- Closes the left end of a UAV's wing. On the ground the aircraft leans on it.
- Datum: panel end x 0, outboard positive; hinge line y 0, aft positive; chord line z 0.
- Panel end: chord 160, hinge at 75 %, skins 0.45 mm thick, with nothing between them over the last 10 mm; foam core and rear web stop there. Section, % chord, upper/lower: 5: 4/-2.5; 10: 5.7/-2.9; 30: 8.3/-2.7; 50: 7.5/-2; 75: 4.2/-1.13; 100: ±0.25.
- The aileron ends 1 mm inboard of x -80, where the chord is 171. The wing behind the hinge line is missing from there outward.
- Lowered, the aileron's edge reaches z -9 at x -80.
- Leaning, the ground line climbs 3.6° toward the wing in the outboard direction.
- Span limit: x 170.
- Grass, stones, rain.
- 20 a year.

The ground line decides the shape. A tip that carried straight on would touch at its far end, so I turn it up by 8°. The lowest point then lies at the panel's end. There a small fin, 2 mm thick, reaches down to z -7.4. At the aileron's end, 80 mm inboard, the ground is another 5 mm lower, at about -12.4, and the lowered edge at -9 stays clear.

The tip is 153 mm long. Its chord shrinks from 160 to 40 mm as it rounds off.

A hollow curved body with a long thin strip on one side suits printed nylon. The walls are 0.9 mm. A 10 mm plug fits between the panel's skins for bonding and is open inside, which also lets the powder out. The fixed trailing edge runs inboard to x -80 as part of the same piece, so no separate strip has to be aligned.

The model, in CadQuery:

```python
"""Left wing tip."""

import math
import cadquery as cq

SIDES = (1, -1)  # upper, lower side of a section
BOND = 0.15  # glue line against a formed, sintered or laser-cut face
WING_SECTION = ((0, 0, 0), (1.25, 1.9, -1.5), (2.5, 2.75, -2), (5, 4, -2.5), (10, 5.7, -2.9), (20, 7.6, -2.95), (30, 8.3, -2.7),
                (40, 8.2, -2.35), (50, 7.5, -2), (60, 6.4, -1.65), (75, 4.2, -1.13), (100, 0.25, -0.25))
ROOT_CHORD, TIP_CHORD = 240, 160
OUTER_L = 600
TIP_L, TIP_RISE = 153, 8
TIP_ROWS = ((0, 160, 0), (0.25, 151, -2), (0.5, 137, -5), (0.7, 120, -9), (0.85, 99, -14), (0.95, 72, -21), (1, 40, -31))  # share of its length, chord, sweep
SKIN = 0.45
TIP_WALL = 0.9
TIP_SKID = ((1, 0), (1, -1.8), (26, -7.4), (36, -7.4), (38, 0))  # y, z: it meets the ground before a lowered aileron does
LINING = SKIN + BOND
END_RIB_T = 10
AILERON_SHORT = 80


def polar(radius, degrees):
    return radius * math.cos(math.radians(degrees)), radius * math.sin(math.radians(degrees))


def chord_at(x):
    return ROOT_CHORD + (TIP_CHORD - ROOT_CHORD) * x / OUTER_L


def surface(section, chord, side, inset=0.0):
    """Points (y, z) of the upper (1) or lower (-1) side from the nose to the hinge line, which is y = 0."""
    rows = [cq.Vector(row[0], row[side]) for row in section]
    roots, run_out = [math.sqrt(row.x) for row in rows[:-1]], rows[-1] - rows[-2]
    curve = cq.Edge.makeSpline(
        rows[:-1],
        tangents=[cq.Vector(0, rows[1].y / roots[1]), run_out * (2 * roots[-1] / run_out.x)],
        parameters=roots,
        scale=False,
    )
    points = []
    for k in range(21):
        at, way = curve.positionAt((k / 20) ** 2), curve.tangentAt((k / 20) ** 2)
        points.append((round((at.x - rows[-2].x) * chord / 100 + side * inset * way.y * (k < 20), 5), round(at.y * chord / 100 - side * inset * way.x, 5)))
    return points


def curve_through(points):
    """Every section's curve has the same knots, so that lofts between them run straight."""
    return cq.Edge.makeSpline([cq.Vector(0, *point) for point in points], parameters=[k * k for k in range(21 - len(points), 21)])


def tail_end(section, chord, inset=0.0):
    """The upper and lower corner (y, z) of a section's trailing edge."""
    upper, lower = (surface(section, chord, side, inset)[-1] for side in SIDES)
    aft, top, bottom = ((b - a) * chord / 100 for a, b in zip(section[-2], section[-1]))
    share = min(1, (upper[1] - lower[1] - 0.6) / (bottom - top)) if inset else 1
    return [(aft * share, upper[1] + top * share), (aft * share, lower[1] + bottom * share)]


def foil(section, chord, inset=0.0, whole=False, blunt=0):
    """A section up to the hinge line, or whole; blunt leaves the first points of a hollow's nose off."""
    upper, lower = (surface(section, chord, side, inset)[blunt:] for side in SIDES)
    tail = tail_end(section, chord, inset) if whole else []
    corners = [cq.Vector(0, *point) for point in (upper[-1], *tail, lower[-1])]
    edges = [curve_through(upper)]
    edges += [cq.Edge.makeLine(a, b) for a, b in zip(corners, corners[1:])]
    edges.append(curve_through(lower))
    if blunt:
        edges.append(cq.Edge.makeLine(cq.Vector(0, *lower[0]), cq.Vector(0, *upper[0])))
    return cq.Wire.assembleEdges(edges)


def panel_body(x0, x1, inset=0.0):
    sections = [foil(WING_SECTION, chord_at(x), inset).moved(cq.Location((x, 0, 0))) for x in (x0, x1)]
    return cq.Workplane(obj=cq.Solid.makeLoft(sections, True))


def trailing_edge(sections, wall=0.0):
    """A fixed length of what lies behind the hinge line, through sections (x, chord), or its hollow."""
    front = BOND + wall
    wires = []
    for x, chord in sections:
        hinge = [surface(WING_SECTION, chord, side, wall)[-1] for side in SIDES]
        tail = tail_end(WING_SECTION, chord, wall)
        top, bottom = ((front, a[1] + (b[1] - a[1]) * front / b[0]) for a, b in zip(hinge, tail))
        wires.append(cq.Wire.makePolygon([cq.Vector(x, *point) for point in (top, *tail, bottom)], close=True))
    return cq.Workplane(obj=cq.Solid.makeLoft(wires, True))


def wing_tip():
    def body(rows, inset, blunt):
        sections = []
        for share, chord, sweep in rows:
            x, z = polar(TIP_L * share, TIP_RISE)
            place = cq.Location((BOND + x + 1.2 * bool(inset) * (share == 0), sweep, z))
            sections.append(foil(WING_SECTION, chord, inset, True, blunt).moved(place))
        return cq.Workplane(obj=cq.Solid.makeLoft(sections))

    inner_end = chord_at(OUTER_L - AILERON_SHORT)
    skid = cq.Workplane("YZ").polyline(TIP_SKID).close().extrude(1, both=True)
    opening = (
        cq.Workplane("YZ", origin=(2, 0, 0))
        .add(foil(WING_SECTION, TIP_CHORD, LINING + 1.2, blunt=5).moved(cq.Location((2, 0, 0))))
        .toPending()
        .extrude(-20)
        .cut(cq.Workplane("XY", origin=(-8, 0, 0)).box(22, 4, 50))
    )
    return (
        body(TIP_ROWS, 0.0, 0)
        .union(panel_body(OUTER_L - END_RIB_T, OUTER_L + 0.8, LINING).translate((-OUTER_L, 0, 0)))  # bonded between the skins
        .union(trailing_edge(((-AILERON_SHORT, inner_end), (BOND, TIP_CHORD))))
        .union(skid)
        .cut(body(TIP_ROWS[:-1], TIP_WALL, 4))
        .cut(trailing_edge(((-AILERON_SHORT - 1, inner_end), (-2, TIP_CHORD)), TIP_WALL))
        .cut(opening)
    )


result = wing_tip()
```
